A small servo motor, limited to 6,000 rpm, tilts a robot's wrist through a toothed belt (3 mm HTD pitch, 9 mm wide) and must drive an 8 mm reducer shaft at 4,800 rpm, with peaks of 0.64 N·m; the motor's pulley has 18 teeth. The wheel wanted sits on that shaft: from the outer face of the shaft's bearing, a spacer ring takes the first 1 mm, the belt's middle runs at 7.25 mm, a 2 × 2 × 8 key that stands 0.8 mm proud has its middle at 6.5 mm, and the shaft ends at 12.3 mm, where a loose disc is screwed on after the belt to guide its outer edge. Production is 300 robots a year.

Speed fixes the tooth count. The ratio may be at most 6,000 / 4,800 = 1.25, so 22 teeth (1.22) is the most that fits; 23 would ask 6,130 rpm of the motor. More teeth give more torque, so I take 22.

The wheel is 20.25 mm across its teeth. The peak pulls the belt with only 0.64 / 0.0105 = 61 N, so aluminium is strong enough, and it adds little inertia at this speed. It is turned from bar, its grooves are milled and its keyway is broached. Plain slots would have sharp mouths, which would cut into the roots of the belt's teeth, so these edges are rounded to 0.3 mm. That leaves 0.3 mm of the turned outside between one groove and the next.

A flange of 25.25 mm is turned on at the bearing's side. The other side stays open for the belt and the loose disc. The toothed part is 9.5 mm wide for the 9 mm belt. In all it is 11 mm long and ends 0.3 mm short of the shaft, so the disc's screw clamps on the shaft and does not squeeze the bearings. Retaining compound in the bore keeps the wheel from sliding in that gap and from rocking on its key. Nearly 4 mm of metal remain between keyway and grooves.

The model, in build123d:

```python
"""J5 pulley: z runs outward along the shaft from the arm's middle plane, and the outer face of the shaft's bearing lies at z = 75."""

import math
from typing import NamedTuple
from build123d import *

EASE = 1  # depth of a countersink; this wheel has none
POINT = math.tan(math.radians(20))  # cone of a 140 degree drill


def tangents(circles, inset=0):
    """For each circle of a wrapped outline: where the outline meets it, the middle of its arc, where it leaves, and its radius."""
    ways = [math.atan2(b[1] - a[1], b[0] - a[0]) - math.asin((b[2] - a[2]) / math.dist(a[:2], b[:2])) for a, b in zip(circles, circles[1:] + circles)]
    arcs = []
    for (x, y, r), arrive, leave in zip(circles, ways[-1:] + ways, ways):
        sweep = (leave - arrive) % math.tau - (r < 0) * math.tau
        arcs.append((*((x + (r - inset) * math.sin(t), y - (r - inset) * math.cos(t)) for t in (arrive, arrive + sweep / 2, leave)), r - inset))
    return arcs


def outline(circles, inset=0):
    """A face bounded by the lines and arcs that wrap the circles."""
    arcs = tangents(circles, inset)
    return Face(Wire([edge for a, b in zip(arcs, arcs[1:] + arcs) for edge in (Edge.make_three_point_arc(*a[:3]), Edge.make_line(a[2], b[0]))]))


def polygon(points):
    return Face(Wire.make_polygon(points))


def half_section(profile, plane):
    """A face through the plane's normal, from points (diameter, height)."""
    return polygon([plane.from_local_coords((d / 2, 0, z)) for d, z in profile])


def turn(profile, plane=Plane.XY, mode=Mode.ADD):
    revolve(half_section(profile, plane), Axis(plane.origin, plane.z_dir), mode=mode)


def slab(face, plane, z0, z1, mode=Mode.ADD):
    extrude(plane.offset(z0) * face, z1 - z0, dir=plane.z_dir, mode=mode)


def drill(*patterns):
    for h in patterns:
        mouth = [(0, h.over), (h.spot, h.over), (h.spot, 0), (h.d, 0)] if h.spot else [(0, h.over), (h.mouth, h.over)] + [(h.d, -EASE)] * h.sunk
        core = [(h.drill, -h.depth), (h.drill, -h.drilled)] if h.drilled > h.depth else []
        tip = -h.drilled - (0 if h.through else h.drill / 2 * POINT)
        tool = Solid.revolve(half_section([*mouth, (h.d, -h.depth), *core, (0, tip)], Plane.XY), 360, Axis.Z)
        with Locations(*h.places()):
            add(tool, mode=Mode.SUBTRACT)


class Turned(NamedTuple):
    """A lathe piece along z from start: steps (diameter, end), outside and in the bore."""
    start: float
    outside: list
    inside: list = []
    edge: float = 0.4

    @property
    def end(self):
        return self.outside[-1][1]

    def contour(self, way):
        """Points (diameter, z) along the outside (way 1) or the bore (way -1), with each outer corner chamfered."""
        steps, points, z = self.outside if way > 0 else self.inside, [], self.start
        for k, (d, to) in enumerate(steps):
            for j, at, turn_in in ((k - 1, z, 1), (k + 1, to, -1)):
                open_end = not 0 <= j < len(steps) or (d - steps[j][0]) * way > 2 * self.edge
                corner = [(d - 2 * self.edge * way, at), (d, at + self.edge * turn_in)] if open_end else [(d, at)]
                points += corner[::turn_in]
            z = to
        return points

    def profile(self):
        return self.contour(1) + (self.contour(-1)[::-1] if self.inside else [(0, self.end), (0, self.start)])


def key_section(shaft, width, rise):
    """A DIN 6885 key or keyway on +x, that stands rise above the shaft."""
    return polygon([(0, -width / 2), (shaft / 2 + rise, -width / 2), (shaft / 2 + rise, width / 2), (0, width / 2)])


class Key(NamedTuple):
    """A square key DIN 6885 A on +x of a shaft: seat is its depth in the shaft, z its middle."""
    shaft: float
    width: float
    seat: float
    z: float
    length: float = 8

    @property
    def floor(self):
        return Plane((self.shaft / 2 - self.seat, 0, self.z), (0, 0, 1), (1, 0, 0))

    @property
    def keyed(self):
        return self.shaft, self.width, self.width - self.seat

    @property
    def top(self):
        return self.shaft / 2 + self.width - self.seat

    @property
    def ends(self):
        return [(side * (self.length - self.width) / 2, 0) for side in (-1, 1)]

    def plan(self, play=0):
        return outline([(x, y, (self.width - play) / 2) for x, y in self.ends])


KEY_GAP = 0.3
SEAM = 75
J5_SHIM = (8.1, 10.5, 1)
J5_KEY_AT = 81.5
TIP_ROUND = 0.3  # radius at the grooves' mouths, to spare the roots of the belt's teeth


class Pulley(NamedTuple):
    pitch: int  # HTD 3M or 5M
    teeth: int
    z0: float
    z1: float

    @property
    def outside(self):
        return round(self.teeth * self.pitch / math.pi - {3: 0.76, 5: 1.14}[self.pitch], 2)

    @property
    def groove(self):
        """Width and depth of a round-bottomed slot."""
        return {3: (2, 1.25), 5: (3, 2.15)}[self.pitch]


BELT_IN, BELT_OUT = 77.5, 87  # the wrist pulleys' teeth, from the middle plane
J5_DRIVEN = Pulley(3, 22, BELT_IN, BELT_OUT)
J5_BLANK = Turned(SEAM + J5_SHIM[2], [(J5_DRIVEN.outside + 5, BELT_IN), (J5_DRIVEN.outside, BELT_OUT)], [(8, BELT_OUT)], 0.3)
J5_KEY = Key(8, 2, 1.2, J5_KEY_AT)


def keyway(key, blank):
    """key: the shaft, the key's width, and how far it rises."""
    shaft, width, rise = key
    slab(key_section(shaft, width, rise + KEY_GAP), Plane.XY, blank.start, blank.end, Mode.SUBTRACT)


def at(*frames):
    place = Location()
    for frame in frames:
        place = place * (frame.location if isinstance(frame, Plane) else frame)
    return place


blank = J5_BLANK
teeth = J5_DRIVEN
key = J5_KEY.keyed
holes = ()

width, depth = teeth.groove
rim, side = teeth.outside / 2, width / 2 + TIP_ROUND
tip = math.sqrt((rim - TIP_ROUND + 0.005) ** 2 - side ** 2)  # the rounding runs out just above the turned outside, for a clean cut
groove = [(tip, -side, TIP_ROUND), (rim - depth + width / 2, 0, -width / 2), (tip, side, TIP_ROUND)]  # a hollow between two rounded edges
turns = [math.tau * k / teeth.teeth for k in range(teeth.teeth)]
section = outline([(x * math.cos(a) - y * math.sin(a), x * math.sin(a) + y * math.cos(a), r) for a in turns for x, y, r in groove])
with BuildPart() as wheel:
    turn(blank.profile())
    slab(Face(Wire.make_circle(rim + 1), [section.outer_wire()]), Plane.XY, teeth.z0, teeth.z1 + 1, Mode.SUBTRACT)
    if key:
        keyway(key, blank)
    drill(*holes)

result = wheel.part
```
